This connects the carbon dioxide hose to a keg coupler. It is clamped by a G1/2 union nut against a rubber gasket, 18.4 mm in diameter, which is the flange of a check valve below.

Dimensions start from the gasket face. The nut's end wall is 2 mm thick with a 16.5 mm hole, and its thread has a core of 18.63 mm that the part must pass through. The nut has to turn freely while the part stays still. The hose has a 6 mm bore and is pushed on by hand. Working pressure is 3 bar, proof pressure 7 bar. It gets wet, knocked and pulled by the hose. Annual quantity: 20,000.

Every surface is round about one axis, so this is a bar-turned part in stainless 304, finished on the lathe to a polished surface.

The flange is 18.4 mm across, which covers the gasket and still passes the nut's 18.63 mm core. It is 1.5 mm thick. Above it a 16.2 mm spigot fills the nut's 16.5 mm hole, so the tail stays centred while the nut turns round it.

The hose end has three barbs with 7 mm crests and 6 mm roots, to stretch and grip the 6 mm hose. Behind them a fourth cone runs up into the plain 7 mm length; it stretches the hose but has no edge to bite. At 7 bar the gas tries to push the hose off with about 0.7 × 38 mm² = 27 N. The bore is 4.4 mm, which leaves 0.8 mm of wall under the roots. Overall length is 24.5 mm, with a plain length between spigot and barbs.

The model, in CadQuery:

```python
"""Gas tail."""

import cadquery as cq

NUT_HOLE = 16.5
NUT_WALL = 2
FLANGE_D = 18.4
FLANGE_H = 1.5
TUBE_D, TUBE_BORE, BARB_ROOT, BARB_L, BARB_LAND, BARBS = 7, 4.4, 6, 3.4, 1, 4
TAIL_L = 24.5
SPIGOT_H = FLANGE_H + NUT_WALL


def barbs(end):
    """(r, z) from the top of the last cone, which meets the plain length without a step, to the tip of a hose tail."""
    tooth = [(TUBE_D / 2, -BARB_L), (BARB_ROOT / 2, -BARB_LAND), (BARB_ROOT / 2, 0)]
    return [(r, end - i * BARB_L + z) for i in reversed(range(BARBS)) for r, z in tooth]


FLANGE = [
    (FLANGE_D / 2, 0),
    (FLANGE_D / 2, FLANGE_H),
    (NUT_HOLE / 2 - 0.15, FLANGE_H),
    (NUT_HOLE / 2 - 0.15, SPIGOT_H - 0.3),
    (NUT_HOLE / 2 - 0.45, SPIGOT_H),
    (TUBE_D / 2 + 1, SPIGOT_H),
]
points = [(TUBE_BORE / 2, 0), *FLANGE, (TUBE_D / 2, SPIGOT_H + 1), *barbs(TAIL_L), (TUBE_BORE / 2, TAIL_L)]

result = cq.Workplane("XZ").polyline(points).close().revolve(360, (0, 0), (0, 1))
```
